Please design the white mark that shows which way a black switch handle points. It must be seen from the front and from the marked end, and must not come out under a fingernail or a cleaning cloth.

Measure z forward from the back of the handle's hub and y from its axis toward the marked end. The handle's front is an arc through (y, z) = (11.5, 28.8), (2, 29.5) and (-25.5, 24). Its end face is round about the axis, with a radius of 10.45 mm where z = 7.2, and leans inward by 2.5° going forward. The lever is 9 mm wide, and its groove will be cut to your outline.

For holding, the handle has a slot 3.2 mm wide, from y = 4.6 to 6.7, narrowing by 0.5° a side. At z = 22.5 it opens into a cavity reaching from y = 4.5 to 7.6. Use is indoors. We need 100,000 a year.

The mark has to show on two faces, so it is an L-shaped strip. It runs along the handle's front from y = -2.5 and down the end face to z = 11. It is 3.4 mm wide, narrowing to 3.1 mm at its lower end, and 1.4 mm thick, and stands 0.2 mm proud of the front. The end face is round and the strip is flat, so there it stands 0.25 mm proud in the middle and up to 0.4 mm at its edges, which still leaves them 1 mm deep in the groove.

It is moulded in white ABS: the colour goes right through, and the material is tough enough for a snap. A tongue 2.6 mm wide and 1.2 mm thick drops through the slot. Its 0.4 mm barb catches the cavity's edge with 0.15 mm of play.

At the slot's narrow end the barb must bend back by about 0.36 mm, over a free length of 5.8 mm. The strain is 1.5 x 1.2 x 0.36 / 5.8² = 1.9 %, acceptable for one assembly. The barb's sloping lower side does the bending as the pointer is pressed in. The strip's sides have 0.5° of draft, so it also wedges into its groove.

CAD program (build123d, mm):

```python
"""Pointer."""

from build123d import *

DRAFT = 0.5
PLAY = 0.2
SNAP_PLAY = 0.15
HUB_D = 21
LEVER_BACK = 7.2
HANDLE_OUT = 5.5
LEVER_L = 35
LEVER_TAPER = 2.5
LEVER_TIP = HUB_D / 2 - LEVER_L
CROWN = [(HUB_D / 2 + 1, 28.8), (2, 29.5), (LEVER_TIP - 1, 24)]  # (y, z) along the lever's front
POINTER_W, POINTER_T, POINTER_PROUD, POINTER_BACK, POINTER_END = 3.4, 1.4, 0.2, 11, -2.5
POINTER_FRONT = CROWN[1][1] + POINTER_PROUD
TONGUE_W, TONGUE_T, TONGUE_Y, BARB, BARB_L = 2.6, 1.2, 6.6, 0.4, 1.5
SHAFT_OUT = 28
SOCKET_L = SHAFT_OUT - HANDLE_OUT


def outline(*points):
    Polygon(*points, align=None)


def lever_side(grow, corner):
    """The lever seen from the side, grown on its top and front."""
    (top, top_z), middle, (tip, tip_z) = [(y, z + grow) for y, z in CROWN]
    with BuildSketch() as side:
        with BuildLine():
            ThreePointArc((top, top_z), middle, (tip, tip_z))
            Polyline((tip, tip_z), (tip, 0), (top, 0), (top, top_z))
        make_face()
        with Locations(Location((HUB_D / 2 + grow, LEVER_BACK), LEVER_TAPER)):
            Rectangle(HUB_D, 2 * LEVER_L, align=(Align.MIN, Align.CENTER), mode=Mode.SUBTRACT)
        fillet(side.vertices().sort_by(Axis.Y)[-1], corner)
    return side.sketch


def pointer_strip():
    with BuildPart() as strip:
        with BuildSketch(Plane.XY.offset(POINTER_FRONT + 1)):
            with Locations((0, POINTER_END + HUB_D / 2)):
                SlotOverall(HUB_D, POINTER_W, rotation=90)
        extrude(amount=POINTER_BACK - POINTER_FRONT - 1, taper=DRAFT)
        with BuildSketch(Plane.YZ):
            add(lever_side(POINTER_PROUD, 1))
            add(lever_side(POINTER_PROUD - POINTER_T, 0.4), mode=Mode.SUBTRACT)
        extrude(amount=POINTER_W, both=True, mode=Mode.INTERSECT)
    return strip.part


root, back, catch, end = POINTER_FRONT - POINTER_T / 2, TONGUE_Y - TONGUE_T, SOCKET_L - SNAP_PLAY, SOCKET_L - BARB_L
with BuildPart() as pointer:
    add(pointer_strip())
    with BuildSketch(Plane.YZ):  # this tongue snaps into the handle
        outline((back, root), (back, end), (TONGUE_Y - PLAY, end), (TONGUE_Y + BARB, catch - BARB), (TONGUE_Y + BARB, catch),
                (TONGUE_Y, catch), (TONGUE_Y, root))
    extrude(amount=TONGUE_W / 2, both=True)

result = pointer.part
```
